Please design the right-hand upper handle of a push-along line marker, 1,500 a year. The user pushes with it, presses it down to turn the machine, raises it to suit their height and swivels it forward for storage.

It slides in an upright tube of 22.4 mm bore that leans back 19.5°. Datum is the top of that tube. A clamp squeezes the tube's slit end onto the handle. A stop lies 156 mm down the bore, and the handle must rise at least 80 mm from there. The user has to see when it is as high as is safe.

At the lowest setting, the middle of the hand should be 230 to 280 mm behind the datum and 30 to 60 mm above it. A rubber grip, 21 mm bore, covers the last 98 mm of the tube. A spray kit's trigger needs a 5 mm hole in the outer side, 152 mm from the tube's end.

Load: 110 N down on the grip. Weather: all of it.

One bent tube does everything asked. It is 22 mm across, which leaves 0.4 mm of play in the bore and stretches the grip by 1 mm so that it holds.

The foot stands on the stop at 156 mm. The tube rises 97 mm above the datum to its corner, turns 82.5° and reaches back 279 mm. That puts the hand about 257 mm behind the datum and 44 mm above it. The bend radius is 66 mm, three diameters, which a rotary bender makes without a special tool.

A 3 mm hole, 70 mm from the foot, comes into view after 86 mm of rise. It tells the user to stop while three diameters are still inside.

At that height the load acts 286 mm behind the datum: 31 N m, or about 75 MPa beside the hole with a 1.5 mm wall. S235 is enough. The trigger hole goes through the outer wall only, on the straight part ahead of the grip. The finish is powder coat.

CAD program (FreeCAD, mm):

```python
"""Right handle."""

from math import cos, radians, sin, tan
import FreeCAD as App
import Part
from FreeCAD import Vector

TUBE_WALL = 1.5
PIVOT_AT = 564
TOP_AT = 726
CORNER_AT = 823
CRUSH_D = 12
HANDLE_D = 22
HANDLE_R = 66
HANDLE_BEND = 82.5
HANDLE_REACH = 279
HANDLE_IN = TOP_AT - PIVOT_AT - CRUSH_D / 2  # down to the stop: a sleeve of CRUSH_D across the bore, centred at PIVOT_AT
MARK_D, MARK_AT = 3, 70  # from the handle's foot: a hole that comes into view at the highest safe setting
TRIGGER_HOLE_D, TRIGGER_HOLE_AT = 5, 152  # from the handle's end


def polar(r, angle, centre=Vector(0, 0, 0)):
    return centre + Vector(r * cos(radians(angle)), 0, r * sin(radians(angle)))


HANDLE_RISE = CORNER_AT - TOP_AT
TRIGGER_HOLE = polar(HANDLE_REACH - TRIGGER_HOLE_AT, 90 + HANDLE_BEND, Vector(0, 0, HANDLE_RISE))


def make_left_handle():
    """The handle without its trigger hole, which also serves on the left.

    z = 0 at the top of the upright tube and runs up its axis, drawn plumb, without the 19.5° lean; x points forward.
    """
    corner = Vector(0, 0, HANDLE_RISE)
    setback = HANDLE_R * tan(radians(HANDLE_BEND / 2))  # from the corner to either end of the bend
    bend_centre = Vector(-HANDLE_R, 0, HANDLE_RISE - setback)
    foot = Vector(0, 0, -HANDLE_IN)
    bend_start = Vector(0, 0, HANDLE_RISE - setback)
    bend_middle = polar(HANDLE_R, HANDLE_BEND / 2, bend_centre)
    bend_end = polar(setback, 90 + HANDLE_BEND, corner)
    end = polar(HANDLE_REACH, 90 + HANDLE_BEND, corner)
    path = Part.Wire([
        Part.LineSegment(foot, bend_start).toShape(),
        Part.Arc(bend_start, bend_middle, bend_end).toShape(),
        Part.LineSegment(bend_end, end).toShape(),
    ])
    outer = Part.Wire([Part.makeCircle(HANDLE_D / 2, foot)])
    inner = Part.Wire([Part.makeCircle(HANDLE_D / 2 - TUBE_WALL, foot)])
    tube = path.makePipeShell([outer], True, False).cut(path.makePipeShell([inner], True, False))
    mark = Part.makeCylinder(MARK_D / 2, HANDLE_D, Vector(0, 0, MARK_AT - HANDLE_IN), Vector(-1, 0, 0))
    return tube.cut(mark)


trigger_hole = Part.makeCylinder(TRIGGER_HOLE_D / 2, HANDLE_D, TRIGGER_HOLE, Vector(0, -1, 0))

result = make_left_handle().cut(trigger_hole)
Part.show(result)
```
